Low down in a table frame, one long member joins the left and right ends midway between front and rear. It meets the flat inner faces of two 50 mm square tubes with 6 mm corner radii; the faces are 1,650 mm apart and the tubes' centres 145 mm above the floor. Someone will sooner or later stand on it, so allow 1,000 N at mid-length. Hands reach the joints when the table is moved, and the finished frame passes through a hot oven. The yearly number is 150.

Standing on it is the case that counts. With the ends taken as free to turn, the moment is 1,000 x 1,650/4 = 412 N·m. A 50 mm square tube with 3 mm walls has a modulus of 7,360 mm³ at its weakest section, through the vent hole, so the stress there is about 56 MPa against a yield of 235. The welded ends lower it further.

S235 tube is sawn square to 1,650 mm and welded between the end members. Matching their 50 mm height keeps the joint simple, but their corners are rounded at 6 mm, so the upper and lower edges of this tube's ends stand free of them. The whole outer edge of each end is ground to a 0.3 mm chamfer, which protects hands.

The welds close the tube, so a 4 mm vent is drilled in the underside at mid-length.

The part in build123d (millimetres):

```python
"""Middle rail, drawn about its own centre, which lies 145 mm above the floor. Its ends stand clear of the end rails' round corners, so their edges are broken."""

from build123d import *

LEG_X = 850
RAIL = 50
RAIL_R = 6
RAIL_WALL, VENT_D = 3, 4
MIDDLE_RAIL_L = 2 * LEG_X - RAIL
FINE_EDGE = 0.3
TEE_HOLE = 9
CLIP_REACH = 10
RAIL_THREAD = 3
DOWN = (Align.CENTER, Align.CENTER, Align.MAX)
CUT = Mode.SUBTRACT
FLIP = Rot(180, 0, 0)


def rail(length, place=Location(), clips=(), tees=(), height=RAIL):
    """Tube along x, vented underneath, tapped for the clips and tees that it carries."""
    with BuildPart() as tube:
        with BuildSketch(Plane.YZ):
            RectangleRounded(RAIL, height, RAIL_R)
            RectangleRounded(RAIL - 2 * RAIL_WALL, height - 2 * RAIL_WALL, RAIL_R - RAIL_WALL, mode=CUT)
        extrude(amount=length / 2, both=True)
        for hole, d in [(Pos(0, 0, -height / 2) * FLIP, VENT_D), *rail_threads(place, clips, tees)]:
            with Locations(hole):
                Cylinder(d / 2, RAIL_WALL, align=DOWN, mode=CUT)
    return tube.part


def rail_threads(place, clips, tees):
    return [*((place.inverse() * clip * Pos(0, CLIP_REACH), RAIL_THREAD) for clip in clips),
            *((place.inverse() * tee * Pos(s * TEE_HOLE, TEE_HOLE), RAIL_THREAD) for tee in tees for s in (-1, 1))]


with BuildPart() as tube:
    add(rail(MIDDLE_RAIL_L))
    chamfer([edge for end in tube.faces().filter_by(Axis.X) for edge in end.outer_wire().edges()], FINE_EDGE)

result = tube.part
```
